Air at up to 1.2 bar, and suction, reach a finger's bellows through this fitting, which sits inside a hollow block 19 mm long. Along the axis, from the block's middle: the rear wall's inner face is at -8.2 mm, with a 6 mm opening for a soft tube of 3 mm bore. The bellows' neck lies from 5.1 to 9.5 mm. Its bore is 7.6 mm, and a thick bead round it runs from 5.1 to 8 mm; the front wall grips the neck from 8.2 mm on. Inside, the block leaves a passage 12 mm wide. The bellows pushes the fitting backward with 15.4 N, and the tube must not carry that. It is pressed together once, by hand, without glue. With four in a glove, the year's need is 80,000.

Both ends must seal on soft plastic by stretch alone. Acetal is stiff and slippery, so it presses in without glue and keeps its size.

For the bellows there is an 8 mm spigot, 0.4 mm over the neck's bore, with a ridge of 8.4 mm. The ridge sits 2 mm from the shoulder, under the thick bead, where the neck squeezes hardest. The tip tapers below the bore to start the neck.

The tube goes on an 8 mm long barb with a 3.8 mm ridge and a 1.7 mm bore. To keep the thrust off it, two prongs run back beside the tube from a 10.4 mm flange and end 0.3 mm short of the rear wall. Each is 1.4 x 3 mm, so 15.4 N presses with under 2 N/mm². They stand 7 mm apart, which leaves room for the tube.

The mould parts through both prongs and along the spigot, and a slide forms only the bore: the ridge stands 0.2 mm a side over the spigot behind it, and would lock a slide round the outside. The parting line so crosses the sealing ridge, and must be kept free of flash and step there.

The model, in CadQuery:

```python
"""Inlet nipple."""

import math
import cadquery as cq

NECK_BORE = 7.6
NECK_L = 4.4
SPIGOT_D, SPIGOT_BORE, SPIGOT_LEAD, SHOULDER_D, FLANGE_T = NECK_BORE + 0.4, 5.4, 0.9, 10.4, 1.5
RIDGE_D, RIDGE_AT, RIDGE_W, RIDGE_LAND = NECK_BORE + 0.8, 2, 1.4, 0.5  # the sealing ridge under a neck's bead: 0.5 tight at the worst fit
TUBE_BORE, TUBE_RIDGE, BARB_L, BARB_BORE = 3, 3.8, 8, 1.7
ANCHOR_WALL = 1.3
LONG_ANCHOR = 19
PRONG_T, PRONG_W, PRONG_PITCH = 1.4, 3, 8.4
DRAFT = 0.6


def lean(height, angle=DRAFT):
    return abs(height) * math.tan(math.radians(angle))


def turned(*profile):
    """A round body about Z, from (radius, z) corners."""
    return cq.Workplane("XZ").polyline(profile).close().revolve(360, (0, 0, 0), (0, 1, 0))


def peg(d, height, draft=DRAFT):
    """A round boss or core pin, d across at its tip, from z = 0 up or down."""
    return turned((0, 0), (d / 2 + lean(height, draft), 0), (d / 2, height), (0, height))


def barb(bore, ridge, length):
    """A hose tail from z = 0 up, for a hose of that bore."""
    r = ridge / 2
    return turned((0, 0), (r - 0.15, 0), (r - 0.2, length - 3), (r, length - 3), (bore / 2 - 0.05, length), (0, length))


def spigot(start):
    """Outer corners of the stub that stretches a bellows' neck, from its shoulder up; its ridge seals in the neck's bead, just inside the anchor's wall."""
    end, ridge = start + NECK_L, start + RIDGE_AT
    return [(SHOULDER_D / 2, start), (SPIGOT_D / 2, start), (SPIGOT_D / 2, ridge - RIDGE_W / 2), (RIDGE_D / 2, ridge - RIDGE_LAND / 2), (RIDGE_D / 2, ridge + RIDGE_LAND / 2),
            (SPIGOT_D / 2, ridge + RIDGE_W / 2), (SPIGOT_D / 2, end - SPIGOT_LEAD), (NECK_BORE / 2 - 0.2, end), (SPIGOT_BORE / 2 + 0.1, end)]


def inner_end(length):
    """How far a fitting reaches toward an anchor's end wall."""
    return length / 2 - ANCHOR_WALL - 0.3


NIPPLE_ROOT = LONG_ANCHOR / 2 - NECK_L - FLANGE_T


def make_inlet_nipple():
    """Takes the tube on a barb, between two prongs that bear on the anchor's rear wall"""
    shoulder, back = LONG_ANCHOR / 2 - NECK_L, -inner_end(LONG_ANCHOR)
    body = turned((0, NIPPLE_ROOT), (SHOULDER_D / 2, NIPPLE_ROOT), *spigot(shoulder), (SPIGOT_BORE / 2, shoulder), (0, shoulder))
    tail = barb(TUBE_BORE, TUBE_RIDGE, BARB_L).rotate((0, 0, 0), (1, 0, 0), 180).translate((0, 0, NIPPLE_ROOT))
    prongs = (
        cq.Workplane("XY", origin=(0, 0, back))
        .rarray(PRONG_PITCH, 1, 2, 1)
        .rect(PRONG_T, PRONG_W)
        .extrude(NIPPLE_ROOT - back)
    )
    bore = peg(BARB_BORE, -BARB_L - FLANGE_T).translate((0, 0, shoulder))
    return body.union(tail).union(prongs).cut(bore)


result = make_inlet_nipple()
```
